Water for a toy car's mist exhaust, 10 ml of it, is kept in this tank in the tail. x runs toward the tail from the front axle, z from 32 mm below the axles. It stands on two chassis posts at x 283, y ±13, with 5 mm sockets whose floors lie at z 37.5, and 2.3 mm screws come up through them. Its underside also rests on the chassis's two side walls, whose tops lie at z 44.5 along y ±20.6, from x 271 to 290. A lid is welded on at z 56.5. The mist leaves tailward on an axis at y 0, z 49.3: a 6 × 17 mm wick, pushed by a spring 5 mm across and 7 mm long, feeds a disc in a rubber ring of 18 mm, 3.1 mm long when squeezed. A nozzle closes this seat with screws at y ±12.6. The rear wing stands on the tank at x 267, y ±24.5, z 56.5, on 4.2 mm pilots, with a 2.3 mm screw down through each to z 49.7, and may be pressed with 20 N at x 302. We make 100,000 a year.

The tank holds water and is also the bracket for the wing and the nozzle, so one ABS moulding does all three jobs. ABS also welds to a lid ultrasonically. Inside the 1.5 mm walls the plan is about 1,350 mm², and at 10.5 mm deep, less the wick and its ribs, it holds about 13 ml.

The plan is narrow in front and widens behind x 272.5. The wing's lugs stand in the two corners this leaves, each tied to two walls, 8 mm deep, with a shallow socket for the wing's pilot.

On the back wall a round seat takes the rubber ring in an 18.1 mm bore, with a screw boss on each side and a slot for the disc's leads. These point tailward, across the draw, so one slide forms them. Inside, two ribs guide the wick and a cross rib backs its spring. The bosses for the chassis screws hang below the floor, so their holes never reach the water.

The model, in build123d:

```python
"""Tank."""

import math
from build123d import *

WALL = 1.5
DRAFT = 1  # degrees
RIB = 1.2
RIB_DRAFT = 0.6  # degrees
SIDES = (-1, 1)
PILOT = 1.9
BOSS = 5
PLAY, LEAD_IN = 0.15, 0.4  # across a pilot in its socket; the chamfer that guides it
TANK_SCREWS = [(283, 13), (283, -13)]
TANK_POST_Z = 37.5
REAR_WING_SCREW = (267, 24.5)
REAR_PILOT = (4.2, 1)
TANK_LUG_H = 8
TANK = [(258, 20.5, 3), (272.5, 20.5, 1), (272.5, 26, 2), (292, 26)]  # half outline at its rim
TANK_Z = 44.5
TANK_RIM = 56.5
MIST_X, MIST_Z = TANK[-1][0], 49.3  # the outlet's axis leaves the tank's back
DISC_THICK = 0.7
DISC_AT = 2.7
SEAL_D = 18
SEAL_LIP = 1.2
SEAL_AT, SEAL_END = DISC_AT - SEAL_LIP, DISC_AT + DISC_THICK + SEAL_LIP
SEAT_D, SEAT_L, NOZZLE_SCREW_Y = 21, 6.8, 12.6
WICK_D, WICK_L = 6, 17
SPRING_L = 7


def slope(degrees):
    return math.tan(math.radians(degrees))


def both(half):
    """A closed outline from its half at +y."""
    return [*half, *((p[0], -p[1], *p[2:]) for p in reversed(half) if p[1])]


def oblong(x0, x1, y0, y1, radius=0):
    return [(x0, y0, radius), (x1, y0, radius), (x1, y1, radius), (x0, y1, radius)]


def outline(points, z=0, inset=0):
    """A closed wire at height z through corners (x, y) or (x, y, radius), moved inward by inset."""
    at = [Vector(p[0], p[1], z) for p in points]
    turn = math.copysign(1, sum(a.X * b.Y - a.Y * b.X for a, b in zip(at, at[1:] + at[:1])))
    ends = []
    for k, p in enumerate(at):
        a, b = (p - at[k - 1]).normalized(), (at[(k + 1) % len(at)] - p).normalized()
        p += Vector(-a.Y - b.Y, a.X + b.X) * (turn * inset / (1 + a.dot(b)))
        if len(points[k]) < 3 or not points[k][2]:
            ends.append((p, p, a))
            continue
        radius = max(points[k][2] - inset * turn * math.copysign(1, a.cross(b).Z), 0.2)
        reach = radius * slope(a.get_angle(b) / 2)
        ends.append((p - a * reach, p + b * reach, a))
    edges = []
    for (start, end, way), after in zip(ends, ends[1:] + ends[:1]):
        if start != end:
            edges.append(Edge.make_tangent_arc(start, way, end))
        edges.append(Edge.make_line(end, after[0]))
    return Wire(edges)


def prism(points, z0, z1, draft=DRAFT, inset=0):
    """An outline raised from z0 to z1; it narrows toward z1 by the draft."""
    return Solid.make_loft([outline(points, z0, inset), outline(points, z1, inset + abs(z1 - z0) * slope(draft))], True)


def end_cut(points, x0=-150, x1=350):
    """An outline in y and z, carried along from x0 to x1."""
    return Solid.extrude(Plane.YZ.offset(x0) * Face(outline(points)), (x1 - x0, 0, 0))


def rod(d, start, end, draft=0):
    """A round boss or hole, d across at its start; it narrows toward its end by the draft."""
    way = Vector(end) - Vector(start)
    plane = Plane(start, z_dir=way)
    if draft:
        return Solid.make_cone(d / 2, d / 2 - way.length * slope(draft), way.length, plane)
    return Solid.make_cylinder(d / 2, way.length, plane)


def post(d, at, z0, z1, draft=RIB_DRAFT):
    return rod(d, (*at, z0), (*at, z1), draft)


def turned(points):
    """An outline in radius and z, revolved about z."""
    return Solid.revolve(Plane.XZ * Face(outline(points)), 360, Axis.Z)


def bore(d, z0, z1, lead=0.2):
    """A bore with a lead-in at z0."""
    return turned([(0, z0), (d / 2 + lead, z0), (d / 2, z0 + math.copysign(lead, z1 - z0)), (d / 2, z1), (0, z1)])


def paired(*shapes):
    """The shapes at +y, and their mirror images."""
    return [*shapes, *(s.mirror(Plane.XZ) for s in shapes)]


OUTLET = Plane((MIST_X, 0, MIST_Z), x_dir=(0, 1, 0), z_dir=(1, 0, 0)).location  # its z points to the tail, its y up
SPRING_AT = DISC_AT - WICK_L - SPRING_L


def outlet_holes():
    """For the wick, and for the nozzle's screws."""
    return [post(WICK_D + 0.4, (0, 0), SEAT_L, -3), *(post(PILOT, (side * NOZZLE_SCREW_Y, 0), SEAT_L, -0.3) for side in SIDES)]


floor = TANK_Z + WALL
stop = MIST_X + SPRING_AT
x, y = REAR_WING_SCREW
side, step = TANK[1][1] - 0.5, TANK[1][0] + 0.5
rim = both([*TANK[:-1], (MIST_X + 3, TANK[-1][1])])
with BuildPart() as seat:  # holds the seal and the disc
    add([post(SEAT_D, (0, 0), -0.3, SEAT_L, DRAFT), *(post(BOSS, (side * NOZZLE_SCREW_Y, 0), 0, SEAT_L, DRAFT) for side in SIDES)])
    add(end_cut([(-11, 0), (0, -0.25), (11, 0), (11, -1), (-11, -1)], -20, 20), mode=Mode.SUBTRACT)  # draft on its back
    add([post(SEAL_D + 0.1, (0, 0), SEAL_AT, SEAT_L, -RIB_DRAFT), post(SEAL_D + 0.2 + 2 * LEAD_IN, (0, 0), SEAT_L, SEAT_L - 1, 30)], mode=Mode.SUBTRACT)
    add(prism(oblong(-1.2, 1.2, -12, -8), SEAT_L, SEAL_END + 0.3, 3), mode=Mode.SUBTRACT)  # the disc's leads
with BuildPart() as tank:
    add(prism(rim, TANK_RIM, TANK_Z))
    split(bisect_by=Plane.YZ.offset(MIST_X), keep=Keep.BOTTOM)
    add(prism(both(TANK), TANK_RIM, floor, DRAFT, WALL), mode=Mode.SUBTRACT)
    add([OUTLET * seat.solid(), *(post(BOSS, at, TANK_Z + 0.5, TANK_POST_Z) for at in TANK_SCREWS)])
    # a lug on each side, tied to two walls, carries the rear wing
    lug = [(x - 3.4, side), (x + 3.4, side), (x + 3.4, y - 0.9), (step, y - 0.9), (step, y + 0.9), (x + 3.4, y + 0.9), (x + 2.2, y + 3.4, 1), (x - 3.4, y + 3.4, 3)]
    add(paired(prism(lug, TANK_RIM, TANK_RIM - TANK_LUG_H, RIB_DRAFT)))
    add(paired(Pos(x, y) * bore(REAR_PILOT[0] + PLAY, TANK_RIM, TANK_RIM - REAR_PILOT[1]), post(PILOT, (x, y), TANK_RIM, TANK_RIM - TANK_LUG_H + 0.6)), mode=Mode.SUBTRACT)
    # channel for the wick and seat for its spring
    add([*paired(prism(oblong(stop - RIB, MIST_X - 7, WICK_D / 2 + 0.2, WICK_D / 2 + 0.2 + RIB), floor - 0.5, MIST_Z + 3, RIB_DRAFT)), prism(oblong(stop - RIB, stop + 0.04, -4, 4), floor - 0.5, MIST_Z + 3, RIB_DRAFT)])
    add([OUTLET * hole for hole in outlet_holes()], mode=Mode.SUBTRACT)
    add([post(PILOT, at, TANK_POST_Z, TANK_Z) for at in TANK_SCREWS], mode=Mode.SUBTRACT)

result = tank.part
```
